- Closes the blind end of a small air cylinder at 7 bar.
- Datum: the cylinder body's rear face; depths run inward on the bore axis.
- Seat: a 12.7 mm counterbore with a shoulder at 2.6 mm depth. A retaining ring, 11 mm inside diameter, bears on the cap at 1.8 mm depth.
- Sealing bore: 11.7 mm, straight from 2.95 mm depth on. O-ring 10 x 1 mm.
- An air hole opens into the bore from 5.05 mm depth and must stay free.
- The piston comes as near as 5.4 mm depth.
- Force: 7 bar on the sealing bore, about 75 N outward.
- It must come out for service. Build rate 1,200 a year.

The cap is a plain plug with a flange, turned from 6061-T6 bar. At 75 N the metal is hardly loaded, so its neighbours and the O-ring groove set the sizes.

The flange is 12.6 mm across and 0.8 mm thick. It fills the space between the shoulder and the ring.

The spigot is 11.6 mm, 0.05 mm clear of the sealing bore all round. Its groove is cut to 10.1 mm, which leaves 0.8 mm for a 1 mm cord: 20% squeeze. The groove is 1.3 mm wide, so the squeezed cord has somewhere to go.

In all the cap is 3.1 mm thick. Its inner face then lies at 4.9 mm depth, 0.15 mm short of the air hole and 0.5 mm from the piston. A 0.3 mm chamfer leads the spigot in.

CAD program (FreeCAD, mm):

```python
"""Rear cap."""

import FreeCAD as App
import Part
from FreeCAD import Vector

LEAD_IN = 0.3  # lead-in of hidden bores and of what goes into them
CAP_D, CAP_FLANGE_T, CAP_EDGE, CAP_SPIGOT_D, CAP_T = 12.6, 0.8, 0.1, 11.6, 3.1
ORING_GROOVE_D, ORING_GROOVE_W = 10.1, 1.3
ORING_Z = (CAP_FLANGE_T + CAP_T) / 2


def groove_ring(shape, outer_d, inner_d, z, width):
    """Cuts a groove round the z axis, from z up."""
    ring = Part.makeCylinder(outer_d / 2, width, Vector(0, 0, z))
    ring = ring.cut(Part.makeCylinder(inner_d / 2, width, Vector(0, 0, z)))
    return shape.cut(ring)


def cap_flange():
    """The flange, and the spigot with an O-ring groove; the outer face is z = 0, at 1.8 mm depth, and z runs inward."""
    flange = Part.makeCylinder(CAP_D / 2, CAP_FLANGE_T)
    flange = flange.makeChamfer(CAP_EDGE, [e for e in flange.Edges if isinstance(e.Curve, Part.Circle)])
    spigot = Part.makeCylinder(CAP_SPIGOT_D / 2, CAP_T)
    spigot = spigot.makeChamfer(LEAD_IN, [e for e in spigot.Edges if e.CenterOfMass.z > CAP_T - 0.001])
    cap = flange.fuse(spigot).removeSplitter()
    return groove_ring(cap, CAP_D, ORING_GROOVE_D, ORING_Z - ORING_GROOVE_W / 2, ORING_GROOVE_W)


result = cap_flange()
Part.show(result)
```
